This socket feeds one electrode of a gel tank, at up to 150 V and 300 mA DC. Its grip also keeps the power module on the tank when both are lifted. We need 10,000 a year.

Datum is the tip of the docked pin, on its axis. The pin is gold-plated brass, 4 mm in diameter, tapered over its last 2.5 mm. It may arrive 0.8 mm off sideways and 0.3 mm in height. Pushing it in may take 13 N; it must resist a 2 N pull and stay connected for the first 5 mm of withdrawal.

The seat is a boss for a 2.9 mm screw, 14 mm beyond the tip and 6.2 mm below the axis, between ribs 9.8 mm apart. An AWG22 wire arrives 6.5 mm above the axis. The cover leaves 12.4 mm across and 9.5 mm above the axis, starts 12.3 mm before the tip, and has a rib 1.5 mm wide over the pin. Expect damp, salty air at 4 to 50 °C.

One strip of 0.7 mm phosphor bronze, stamped, formed and gold plated, makes spring, foot and wire tab, so the current crosses no joint inside the part. Gold keeps salty damp from tarnishing the contact faces.

Two leaves, 6 mm high, stand 2.6 mm apart at their throat, so the 4 mm pin spreads each by 0.7 mm. That gives an estimated 8 N a leaf, still to be tested, and with friction of 0.28 a grip of 2 x 8 x 0.28 = 4.5 N against the 2 N pull. A pin 0.8 mm off spreads one leaf by 1.5 mm; its root then sees 17 N x 13.8 mm / 0.49 mm³ = 480 MPa, which calls for hard bronze. Inside bends of 2.1 mm, three thicknesses, suit that temper.

The throat lies 7.9 mm behind the pin's tip, which leaves 5.4 mm of full diameter past it for the withdrawal. Flared ends open to 5.6 mm and take in a pin that is 0.8 mm off. The 9.6 mm wide foot fits between the ribs with 0.2 mm of play. Over its 6 mm straight sides that still lets the screw turn it by 2°, which swings the throat, 21.9 mm from the screw, 0.7 mm sideways. So a jig must hold the leaves in line with the pin's axis while the screw is driven. The tab has a 1.6 mm hole for the wire.

CAD program (build123d, mm):

```python
"""Socket contact. Two flared leaves grip the plug pin; a foot takes the screw and a tab the wire.

The origin is on the pin's axis, 5.5 mm beyond the tip of the docked pin, which comes in from -X.
"""

from math import cos, radians, sin
from build123d import *

PLUG_Z = 20
PIN_D = 4
SCREW_HOLE = 3.2
STRIP = 0.7
BEND_R = 2.1
BACK_W = 6
LEAF_W = 6
LEAF_ANGLE = 110
FLARE_L, FLARE_ANGLE, GRIP = 2.5, 48, 0.7  # drawn free; the pin spreads each leaf by GRIP, with 8 N
TAB_W, TAB_H, TAB_HOLE, SEAT_Z, FOOT_W, FOOT_X, FOOT_L = 5, 9, 1.6, 13.8, 9.6, 8.5, 8
TOE_IN = radians(LEAF_ANGLE - 90)
LEAF_L = (BACK_W / 2 + BEND_R * cos(TOE_IN) - (BEND_R + STRIP) * (1 - cos(TOE_IN)) - PIN_D / 2 + GRIP) / sin(TOE_IN)

mid, drop = BEND_R + STRIP / 2, PLUG_Z - SEAT_Z
with BuildPart() as contact:
    with BuildSketch(Plane.XY.offset(-LEAF_W / 2)):
        with BuildLine():
            back = Line((STRIP / 2, 0), (STRIP / 2, BACK_W / 2))
            root = JernArc(back @ 1, back % 1, mid, LEAF_ANGLE)
            leaf = Line(root @ 1, root @ 1 + root % 1 * LEAF_L)
            throat = JernArc(leaf @ 1, leaf % 1, mid, -FLARE_ANGLE)
            Line(throat @ 1, throat @ 1 + throat % 1 * FLARE_L)
        trace(line_width=STRIP)
        mirror(about=Plane.XZ)
    extrude(amount=LEAF_W)
    with BuildSketch(Plane.XZ):
        with BuildLine():
            FilletPolyline((STRIP / 2, TAB_H), (STRIP / 2, STRIP / 2 - drop), (FOOT_X, STRIP / 2 - drop), radius=mid)
        trace(line_width=STRIP)
    extrude(amount=TAB_W / 2, both=True)
    with BuildSketch(Plane.XY.offset(-drop)):
        with Locations((FOOT_X, 0)):
            RectangleRounded(FOOT_L, FOOT_W, 1)
    extrude(amount=STRIP)
    with Locations((FOOT_X, 0, -drop)):
        Hole(SCREW_HOLE / 2, 2 * STRIP)
    with Locations(Plane.YZ * Pos(0, TAB_H - TAB_W / 2)):
        Hole(TAB_HOLE / 2, 2 * STRIP)

result = contact.part
```
